Each end of a robot's forearm rides on a hardened Ø20 steel ball, and this insert is the bearing surface. It sits in an aluminium fitting with a bore of Ø24, 13.5 mm deep and flat-bottomed, and an M5 thread behind it for pushing a worn insert out. The ball's centre lies 1 mm below the fitting's face. Springs draw the two together with 158 N along the bore, or 120 N when the forearm leans 40° aside at the edge of the robot's workspace. Across the bore the ball pushes with up to 0.6 kN, and must not climb out; yet a hard side blow should free it unharmed, and a fitter must be able to pull it off. The forearm swings 100 times a minute, with grease but no seal. 300 a year.

Acetal slides well on hardened steel, and is soft enough to wear before the ball does. At 300 a year it is turned from rod, without a mould.

The seat is a hemisphere of Ø20.14; pressing the Ø24.07 outside into its bore takes up about half the play. The wall runs on 1 mm past the ball's centre, so the ball never bears on the rim. There it opens by 3° a side and has no lip. Against that slope the springs hold about 158 / tan 3° = 3 kN without friction, five times the load. With the forearm leaning 40° it is 120 / tan 3° = 2.3 kN, less the 0.1 kN that the springs then pull across the bore: a little over 2 kN, still three times the load. Yet nothing locks the ball in. Spread over the side of the seat, 0.6 kN is under 4 MPa on average.

A Ø7 pocket under the ball holds grease. The 2 mm floor beneath it is closed, so the push-out screw has something to press on. The back edge is chamfered for pressing in.

The part in CadQuery (millimetres):

```python
"""Cup. The origin is the ball's centre, 1 mm below the rim, and the mouth opens toward +Z. The cup reaches past the ball's equator, so that the ball never bears on its rim. It has no lip: a side blow to the forearm still knocks it off."""

import math
import cadquery as cq

LEAD_IN = 0.5
BALL_D = 20
BALL_PLAY = 0.14
CUP_D, CUP_FLOOR, CUP_FLARE, CUP_POCKET_D, CUP_POCKET, CUP_TIGHT = 24, 12.5, 3, 7, 10.5, 0.07  # the mouth flares by 3 degrees a side
SOCKET_FACE = 1


def polar(radius, degrees):
    return radius * math.cos(math.radians(degrees)), radius * math.sin(math.radians(degrees))


SEAT_R = (BALL_D + BALL_PLAY) / 2


def cup_mouth():
    """From the rim down: a lead-in, then a cone that runs into the ball's seat at a tangent."""
    radius, under = polar(SEAT_R, CUP_FLARE)
    widest = 2 * (radius + (SOCKET_FACE - LEAD_IN + under) * math.tan(math.radians(CUP_FLARE)))
    return [(widest + 2 * LEAD_IN, SOCKET_FACE), (widest, SOCKET_FACE - LEAD_IN), (2 * radius, -under)]


# Under its two springs it holds 2.9 kN along the forearm, and 2.1 kN at the workspace's edge, without friction.
# The robot's load of 6 kg at 2 g puts 0.6 kN in a forearm at most; its three arm motors, all at their peak, could put 1.3 kN there (2.0 with the load's middle 100 mm under the tool flange).
mouth = [(d / 2, z) for d, z in cup_mouth()]
seat = (
    cq.Workplane("XZ")
    .moveTo(0, -SEAT_R)
    .lineTo(0, SOCKET_FACE)
    .lineTo(*mouth[0])
    .lineTo(*mouth[1])
    .lineTo(*mouth[2])
    .threePointArc(polar(SEAT_R, -(90 + CUP_FLARE) / 2), (0, -SEAT_R))
    .close()
    .revolve(360, (0, 0), (0, 1))
)
pocket = cq.Workplane("XY").circle(CUP_POCKET_D / 2).extrude(-CUP_POCKET)

cup = (
    cq.Workplane("XY", origin=(0, 0, -CUP_FLOOR))
    .circle((CUP_D + CUP_TIGHT) / 2)
    .extrude(CUP_FLOOR + SOCKET_FACE)
    .faces("<Z")
    .edges()
    .chamfer(LEAD_IN)
    .cut(seat)
    .cut(pocket)  # holds grease; the floor under it is closed, for the ejector screw to push on
)

result = cup
```
